- Folding mast for the look of a toy's remote control. It carries no aerial.
- Datum: its hinge axis; y up along the raised mast, x toward the remote's middle.
- Foot: a lug 6.6 mm wide and 2.4 thick, rounded 3.3 mm above the axis. Beside it a 4 × 1 rubber ring needs a gap of 0.8 mm. The foot's flat top lies 4 mm below the axis and is the only stop.
- Pin: grooved, 2 mm across and 6 long. It must stay tight in the mast and turn in the foot.
- Motion: 90° by hand, from upright to lying along +x.
- The other mast's hinge is 72 mm away. Folded, the two lie side by side, 7.5 mm between centres.
- Load: 2 N at the tip, from any side.
- Needed: 400,000 a year.

Folded, the two masts share 7.5 mm, so each is 6 mm thick at the hinge and thins toward the tip. The mast is 64 mm long, short of the other hinge.

Its lower end is a fork with a 3.2 mm slot: 2.4 for the lug and 0.8 for the squeezed ring. The cheeks are 1.4 mm thick, with holes of 1.98 mm that grip the pin. The heel reaches 4 mm from the axis, with one flat for the raised position and one for the folded, so it lands on the foot at both ends of its travel. Raised, the mast leans 5° outward.

The slot runs on up to 22 mm above the axis, which keeps the thick lower end from sinking as it cools. Just above it the section is 4.1 × 5.8 mm. There 2 N at the tip gives 2 × 41 / 16 = 5 MPa. The thin cheeks are the weaker place when the push comes along the hinge axis, and are to be tested. The mast is injection moulded in ABS, parted through its middle, and one side core forms the fork.

CAD program (CadQuery, mm):

```python
"""Antenna. It stands along y from its pivot and folds toward +x. There is no wire in it."""

from math import acos, cos, radians, tan
import cadquery as cq

ANTENNA_HEEL = 4
ANTENNA_L = 64
ANTENNA_T = 6
ANTENNA_LEAN = 5
ANTENNA_SLOT = 3.2
ANTENNA_PIN_D = 2


def corners(points):
    """Each corner with its radius and the directions into and out of it."""
    at = [cq.Vector(x, y, 0) for x, y, r in points]
    return [
        (p, points[k][2], (p - at[k - 1]).normalized(), (at[(k + 1) % len(at)] - p).normalized())
        for k, p in enumerate(at)
    ]


def inset(points, d):
    """The anticlockwise outline moved inward by d. Its rounded corners are convex."""
    moved = []
    for p, r, a, b in corners(points):
        q = p + cq.Vector(-a.y - b.y, a.x + b.x, 0) * (d / (1 + a.dot(b)))
        moved.append((q.x, q.y, r and r - d))
    return moved


def outline(points, z=0):
    """A wire through (x, y, corner radius) at height z."""
    ends, edges = [], []
    for p, r, a, b in corners(points):
        p, turn = p + cq.Vector(0, 0, z), acos(min(a.dot(b), 1)) / 2
        middle = p + (b - a).normalized() * (r * (1 / cos(turn) - 1)) if r else None
        ends.append((p - a * (r * tan(turn)), middle, p + b * (r * tan(turn))))
    for (start, middle, end), after in zip(ends, ends[1:] + ends[:1]):
        if middle is not None:
            edges.append(cq.Edge.makeThreePointArc(start, middle, end))
        edges.append(cq.Edge.makeLine(end, after[0]))
    return cq.Wire.assembleEdges(edges)


def stack(*levels):
    """A ruled solid through (z, outline) levels."""
    return cq.Solid.makeLoft([outline(points, z) for z, points in levels], True)


def antenna_slot():
    """Between the cheeks. It opens toward +x."""
    room = (
        cq.Workplane("XY")
        .polyline([(-6, -6), (30, -6), (30, 22), (-1.6, 22), (-2.2, 4.2), (-6, 4.2)])
        .close()
        .extrude(3, both=True)
    )
    w = ANTENNA_SLOT / 2
    mouth = w + 32.5 * tan(radians(0.55))
    gap = (
        cq.Workplane("XZ")
        .polyline([(-6, -w), (-2.5, -w), (30, -mouth), (30, mouth), (-2.5, w), (-6, w)])
        .close()
        .extrude(30, both=True)
    )
    return room.intersect(gap)


h, half = ANTENNA_HEEL, ANTENNA_T / 2
lean = tan(radians(ANTENNA_LEAN))
side = [
    (-3.4, -h, 0),
    (h, -h, h - 0.1),
    (h, 7.5, 0),
    (0.3 - 23 * lean, 23, 0),
    (-ANTENNA_L * lean - 0.7, ANTENNA_L, 1.2),
    (-ANTENNA_L * lean - 3.8, ANTENNA_L, 1.2),
]
body = stack(
    (-half, inset(side, 0.35)),
    (0.3 - half, inset(side, 0.04)),
    (0, side),
    (half - 0.3, inset(side, 0.04)),
    (half, inset(side, 0.35)),
)

# Thinner toward the tip
edge = [(-9, half + 1), (10, half + 1), (10, half + 0.15), (ANTENNA_L + 1, half - 0.9)]
taper = (
    cq.Workplane("YZ")
    .polyline([(y, -z) for y, z in edge] + edge[::-1])
    .close()
    .extrude(20, both=True)
)

pin_hole = cq.Workplane("XY").circle(ANTENNA_PIN_D / 2 - 0.01).extrude(ANTENNA_T, both=True)

result = cq.Workplane(obj=body).intersect(taper).cut(antenna_slot()).cut(pin_hole)
```
